A disposable cell culture flask is filled, emptied and capped through this neck, which stands on a polystyrene collar 32.8 mm outside and 29 mm inside, with a tongue of 31 mm mean diameter, 0.9 mm wide at its root and 0.6 mm high, topped by a ridge 0.35 mm wide and 0.3 mm high that melts in welding and fills the play. From the centre of the collar's face, the mouth's centre lies 24.7 mm up and 4.4 mm to the front, and the axis leans 10° that way. The HDPE cap has a plug of 29.22 ±0.08 mm that seals 4 mm below the rim, a one-start right-hand thread of 3 mm pitch from 2 to 8 mm below it, 34.5 mm across the roots and 32.4 mm across the crests, and a skirt that ends 20 mm below it; closing takes up to 0.95 N·m, 20 mm tools must pass, and 1,000,000 a year are wiped with ethanol.

The collar is polystyrene, so the neck is medical polystyrene too and can be welded to it. It is injection moulded along its own axis: one core forms bore and rim, which keeps parting lines off the seal.

The mouth opens to 29.5 mm and leads the plug into a 29 mm bore, 4 mm down. With ±0.08 mm on each piece, the interference stays between 0.06 and 0.38 mm. Below that the bore narrows at 0.6° for draft, to about 28.5 mm, and tools pass freely. The tube's wall is about 1.5 mm, and 1.25 mm at the rim.

Two turns of thread, 34.1 mm across the crests, run from 2 to 8 mm below the rim; they are drawn as a plain band of 34.3 mm.

The foot is cut 10° off square to the axis, so it sits level on the collar. It is a ring 37 mm across and 1.5 mm thick, wider than the thread, so that a welding horn can press on it. It clears the cap's skirt by 0.4 mm at the closest point. A groove underneath takes the tongue, with 0.04 mm a side.

The model, in CadQuery:

```python
"""Neck."""

from math import cos, radians, tan
import cadquery as cq

BODY_H = 190
WALL = 1.5
COLLAR_Z = BODY_H + 0.3
TONGUE_D, TONGUE_W, TONGUE_TOP, TONGUE_H, TONGUE_PLAY = 31, 0.9, 0.6, 0.6, 0.08  # centres the neck
MOUTH_Z = 215
NECK_TILT = 10
MOUTH_D = 29.5
NECK_D, MOUTH_R = 32, 0.3
BORE, BORE_DRAFT, LEAD_L = NECK_D - 2 * WALL, 0.6, 4  # the mouth leads in to the bore, where the plug seals
THREAD_D, PITCH, TURNS, THREAD_START = 34.3, 3, 2, 2  # round form, 1 deep; mean of the neck's 34.1 and the cap's 34.5
BASE_D, BASE_R = 37, 0.6  # no slide here draws at a slant, so the neck is moulded apart, with a base for the welding horn
THREAD_END = THREAD_START + TURNS * PITCH  # below the rim
NECK_L = (MOUTH_Z - COLLAR_Z) / cos(radians(NECK_TILT))


def slope(degrees):
    return tan(radians(degrees))


BASE = cq.Plane((0, 0, -NECK_L), (1, 0, 0), (0, slope(NECK_TILT), 1))  # the collar's face, as the neck has it


def turned(points):
    """A profile of (radius, z) points, revolved about Z."""
    return cq.Workplane("XZ").polyline(points).close().revolve(360, (0, 0, 0), (0, 1, 0))


def ring(plane, diameter, root, tip, height):
    """A round rib on the plane, which narrows from root to tip."""
    r = diameter / 2
    rib = turned([(r - root / 2, 0), (r + root / 2, 0), (r + tip / 2, height), (r - tip / 2, height)])
    return cq.Workplane(obj=rib.val().moved(plane.location))


def neck_bore():
    """From the mouth, at the neck's origin, down past its base."""
    return turned([(0, 0), (MOUTH_D / 2, 0), (BORE / 2, -LEAD_L),
                   (BORE / 2 - NECK_L * slope(BORE_DRAFT), -LEAD_L - NECK_L), (0, -LEAD_L - NECK_L)])


def neck_groove():
    return ring(BASE, TONGUE_D, TONGUE_W + TONGUE_PLAY, TONGUE_TOP + TONGUE_PLAY, TONGUE_H)


end = LEAD_L + NECK_L
neck = turned([(0, 0), (NECK_D / 2, 0), (NECK_D / 2, -THREAD_START), (THREAD_D / 2, -THREAD_START),
               (THREAD_D / 2, -THREAD_END), (NECK_D / 2, -THREAD_END),
               (NECK_D / 2 - NECK_L * slope(BORE_DRAFT), -end), (0, -end)])
neck = neck.intersect(cq.Workplane(BASE).circle(BASE_D).extrude(2 * NECK_L))  # all above the collar's face

# base, with its weld groove
neck = neck.union(cq.Workplane(BASE).circle(BASE_D / 2).extrude(WALL))
base_top = BASE.toWorldCoords((0, 0, WALL)).toTuple()
neck = (
    neck.faces("%PLANE")
    .faces(cq.selectors.NearestToPointSelector(base_top))
    .edges("not %CIRCLE")
    .fillet(BASE_R)
)
neck = neck.cut(neck_bore()).cut(neck_groove())
neck = neck.faces(">Z").edges().fillet(MOUTH_R)

result = neck
```
